A technician pushes in and releases a fibre plug through this part, gripping it at least 50 mm behind the ferrule face, which is x = 0; it must end by x = 75. The plug's space is 16 x 10 mm. The part rides on a latch sleeve, 12.2 x 6.8 mm, whose rim, 7.65 mm high and 10 mm wide, lies at x = 20.6 to 22.1. It pulls the rim back with up to 30 N, but must let it retreat 2.4 mm alone while pushing with about 16 N on a flange, 11.6 mm wide, at x = 25.7. Ahead of x = 14.7 the sleeve's top and bottom each slope outward by 0.4 mm, 8.2 mm wide, until the sleeve is 7.6 mm high at x = 12.7; these slopes retreat with it.

Behind the flange is a 6.7 mm boot that must stay free to bend. A lower clip closes the part. Its front noses reach from x = 17.65 forward to 16.8, with undersides 0.9 mm below the axis. Its ears have inner faces at y = ±5.6 mm and eyes at x = 26.9 to 29.1, 1.2 to 2.4 mm above the axis. Make 400,000 yearly.

I mould an upper shell and a rod in one piece of acetal, which slides well on the sleeve and is tough. The shell is 14.1 mm wide, with 0.1 mm of play on the sleeve. Its window, from x = 20.6 to 24.6, pulls the rim with its front edge and leaves it 2.5 mm to run back. Inside, the shell narrows at x = 25.7, and that step pushes on the flange.

The rod stands beside the boot, 4.4 mm to the side and 2.5 mm up, where roof, side and end wall meet. It is 2.1 mm thick, so 30 N gives 9 MPa. Its 3.8 mm grip has five grooves and ends at x = 64.8. Pushed, the rod holds about 48 N if the fingers keep the grip straight, but only 12 N if it can turn, so it wants a firm hold.

Hooks at the front carry the clip's noses. Barbs standing 0.55 mm out of the rear cheeks snap into its eyes. Side slides in the mould form both.

The model, in CadQuery:

```python
"""Pull tab."""

import cadquery as cq

PLAY = 0.1  # a side, between pieces that slide
CLICK = 0.2  # by which a barb passes its catch before anything else meets
FLANGE_X = 24.5  # front face of the flange; the tab pushes on its back, at FLANGE_END
RIM_X = 20.6
WAIST = (12.2, 6.8, 10.2)
SLOPE_W = 8.2
FLANGE_END = 25.7
BOOT_D = 6.7
COLLAR_X, COLLAR_END, END_WALL, COLLAR_R = 15.8, 32.8, 0.9, 1.2
COLLAR, COLLAR_BORE = (14.1, 8.4, 11.6), tuple(size + 2 * PLAY for size in WAIST)
WINDOW_W, WINDOW_END = 10.4, FLANGE_X + PLAY
RIB_X, RIB_PITCH, RIB_DEPTH, RIBS = 18.6, 1.6, 0.28, 5
HOOK_X, HOOK_END, HOOK_Z, HOOK_BOTTOM = 16.8, 17.65, -0.9, -1.95
EAR_X, EAR_END, EAR_Y, CLIP_END = 26.1, 29.7, 5.6, 31.75
EYE_X, EYE_END, EYE_Z, EYE_TOP = 26.9, 29.1, 1.2, 2.4
CHEEK_Y, CHEEK_T, CHEEK_Z, CATCH_H = EAR_Y - PLAY, 0.9, -1.5, 0.55  # the tab's walls behind the ears
PAD_X, PAD_END, PAD_Y, PAD_W, PAD_H = 26.7, 33.2, -0.8, 4.9, 0.35
ARROW_X, SQUARE_X, SIGN_Y, SIGN_W = 26.8, 17.4, 3.4, 1.4
ROD_Y, ROD_Z, ROD_D, ROOT_END, BEAD_X, BEAD_END, BEAD_D = 4.4, 2.5, 2.1, 34, 44.2, 45.2, 3.1
GRIP_X, GRIP_END, GRIP_D = 56.6, 64.8, 3.8
GROOVE_X, GROOVE_PITCH, GROOVE_R, GROOVES = 58.6, 1.25, 0.3, 5


def across(x):
    """The plane across the plug at x; its own axes are y and z."""
    return cq.Workplane("YZ", origin=(x, 0, 0))


def outline(*corners):
    """A section from corners (u, v) or (u, v, radius)."""
    points = [c[:2] for c in corners]
    section = cq.Sketch().polygon([*points, points[0]])
    for u, v, radius in (c for c in corners if len(c) == 3):
        section = section.reset().vertices(cq.selectors.NearestToPointSelector((u, v, 0))).fillet(radius)
    return section.reset()


def side_prism(section):
    """A section in x and z, carried through the whole width of the collar."""
    return cq.Workplane("XZ", origin=(0, COLLAR[0], 0)).placeSketch(section).extrude(2 * COLLAR[0])


def block(x0, x1, width, height, z=0):
    return cq.Workplane(origin=(x0, 0, z)).box(x1 - x0, width, height, centered=(False, True, True))


def collar_shell():
    """The outside that tab and clip share, with its grip ribs and the windows in which the sleeve's rim runs."""
    w, h, flat = (s / 2 for s in COLLAR)
    crescent = (  # a rib's step: deepest at the corner, none at the seam
        across(RIB_X)
        .moveTo(w + 0.02, 0.4)
        .threePointArc((w - 0.55, 2.5), (flat - RIB_DEPTH, h + 0.1))
        .lineTo(w + 1, h + 0.1)
        .lineTo(w + 1, 0.4)
        .close()
    )
    notch = cq.Solid.extrudeLinear(
        cq.Face.makeFromWires(crescent.val()), cq.Vector(0.2 - RIB_PITCH, RIB_DEPTH, 0)
    )
    notches = cq.Workplane(obj=notch).mirror("XZ", union=True).mirror("XY", union=True)
    shell = (  # flats above and below, and arched sides
        across(COLLAR_X)
        .moveTo(-flat, h)
        .lineTo(flat, h)
        .threePointArc((w, 0), (flat, -h))
        .lineTo(-flat, -h)
        .threePointArc((-w, 0), (-flat, h))
        .close()
        .extrude(COLLAR_END - COLLAR_X)
    )
    shell = shell.faces(">X").edges("%CIRCLE").fillet(0.4)
    shell = shell.faces("<X").edges().chamfer(0.12)
    # the roof rounds down into the end wall
    shell = shell.intersect(
        side_prism(outline((COLLAR_X, -h), (COLLAR_END, -h), (COLLAR_END, h, COLLAR_R), (COLLAR_X, h)))
    )
    for k in range(RIBS):
        shell = shell.cut(notches.translate((k * RIB_PITCH, 0, 0)))
    return shell.cut(block(RIM_X, WINDOW_END, WINDOW_W, 2 * COLLAR[1]))


def clip_side(gap):
    """The room that the tab leaves for the clip, from the side: nose, seam and ear, open above the ear."""
    front, low, top = COLLAR_X - 1, -COLLAR[1], COLLAR[1]
    return outline(
        (front, low),
        (front, HOOK_BOTTOM + 2 * gap),
        (HOOK_END - 2 * gap, HOOK_BOTTOM + 2 * gap, 0.4),
        (HOOK_END - 2 * gap, HOOK_Z - gap, 0.25),
        (HOOK_X - gap, HOOK_Z - gap, 0.3),
        (HOOK_X - gap, 0, 0.5),
        (EAR_X - gap, 0, 1.5),
        (EAR_X - gap, top),
        (EAR_END + 2 * gap, top),
        (EAR_END + 0.4 + 3 * gap, 2 * gap - 0.3, 0.7),
        (CLIP_END + gap, 2 * gap - 0.7, 1),
        (CLIP_END + gap, low),
    )


def tab_room():
    """Open below: room for sleeve and flange, then for the boot. The step between them pushes the plug home."""
    height, boot, wall_x = COLLAR[1], BOOT_D / 2 + 0.15, COLLAR_END - END_WALL
    w, h, flat = (s / 2 for s in COLLAR_BORE)
    sleeve = (
        across(COLLAR_X)
        .moveTo(0, -height)
        .lineTo(w, -height)
        .lineTo(w, 0)
        .tangentArcPoint((flat, h), relative=False)
        .lineTo(0, h)
        .mirrorY()
        .extrude(FLANGE_END - COLLAR_X)
    )
    slope_y = SLOPE_W / 2 + 0.5
    slope = (  # clears the sleeve's slope
        cq.Workplane("XZ", origin=(COLLAR_X, slope_y, h))
        .polyline([(0, 0), (1, 0), (0, 0.25)])
        .close()
        .extrude(2 * slope_y)
    )
    flange = (
        block(FLANGE_END, wall_x, 2 * (CHEEK_Y - CHEEK_T), 2 * height, z=h - height)
        .edges("|X")
        .fillet(0.3)
    )
    boot_slot = (
        across(wall_x)
        .moveTo(-boot, 0)
        .threePointArc((0, boot), (boot, 0))
        .lineTo(boot + 0.2, -height)
        .lineTo(-boot - 0.2, -height)
        .close()
        .extrude(END_WALL)
    )
    return sleeve.union(slope).union(flange).union(boot_slot)


top = COLLAR[1] / 2
rod, grip, root_x, sign = ROD_D / 2, GRIP_D / 2, COLLAR_END - END_WALL + PLAY, SIGN_W / 2
cheeks = block(WINDOW_END, COLLAR_END, 2 * CHEEK_Y, 2 * top, z=top + CHEEK_Z)
tab = collar_shell().cut(side_prism(clip_side(gap=0.12)).cut(cheeks)).cut(tab_room())

# barbs, which snap into the ears' eyes
catch = EYE_TOP - CLICK
barb = (
    across(EYE_X + 0.15)
    .polyline([
        (CHEEK_Y, EYE_Z + PLAY),
        (CHEEK_Y + CATCH_H, catch - 0.2),
        (CHEEK_Y + CATCH_H, catch),
        (CHEEK_Y, catch),
    ])
    .close()
    .extrude(EYE_END - EYE_X - 0.3)
)
tab = tab.union(barb).union(barb.mirror("XZ"))

# raised pad
left, right = PAD_Y - PAD_W / 2, PAD_Y + PAD_W / 2
pad = (
    cq.Workplane(origin=(0, 0, COLLAR_BORE[1] / 2))
    .placeSketch(outline((PAD_X, left, 2.4), (PAD_END, left), (PAD_END, right), (PAD_X, right, 2.4)))
    .extrude(top + PAD_H - COLLAR_BORE[1] / 2)
    .faces(">Z")
    .edges()
    .fillet(0.15)
)
tab = tab.union(pad)

# sunk arrow and square
arrow = (
    cq.Workplane(origin=(ARROW_X, SIGN_Y, top))
    .polyline([(-sign, -sign), (sign / 2, -sign), (1.5 * sign, 0), (sign / 2, sign), (-sign, sign)])
    .close()
    .extrude(-0.1)
)
square = cq.Workplane(origin=(SQUARE_X, SIGN_Y, top)).rect(SIGN_W, SIGN_W).extrude(-0.1)
tab = tab.cut(arrow).cut(square)

# rod, bead and grooved grip
profile = (
    outline(
        (root_x, 0), (root_x, rod + 0.1), (ROOT_END, rod + 0.1), (ROOT_END + 0.3, rod),
        (BEAD_X, rod, 0.2), (BEAD_X, BEAD_D / 2, 0.2), (BEAD_END, BEAD_D / 2, 0.2), (BEAD_END, rod, 0.2),
        (GRIP_X, rod), (GRIP_X + 0.7, grip, 1.5), (GRIP_END, grip, 0.4), (GRIP_END, 0),
    )
    .push([(GROOVE_X + k * GROOVE_PITCH, grip) for k in range(GROOVES)])
    .circle(GROOVE_R, mode="s")
    .reset()
)
handle = (
    cq.Workplane(origin=(0, ROD_Y, ROD_Z))
    .placeSketch(profile)
    .revolve(360, (0, 0, 0), (1, 0, 0))
)

result = tab.union(handle)
```
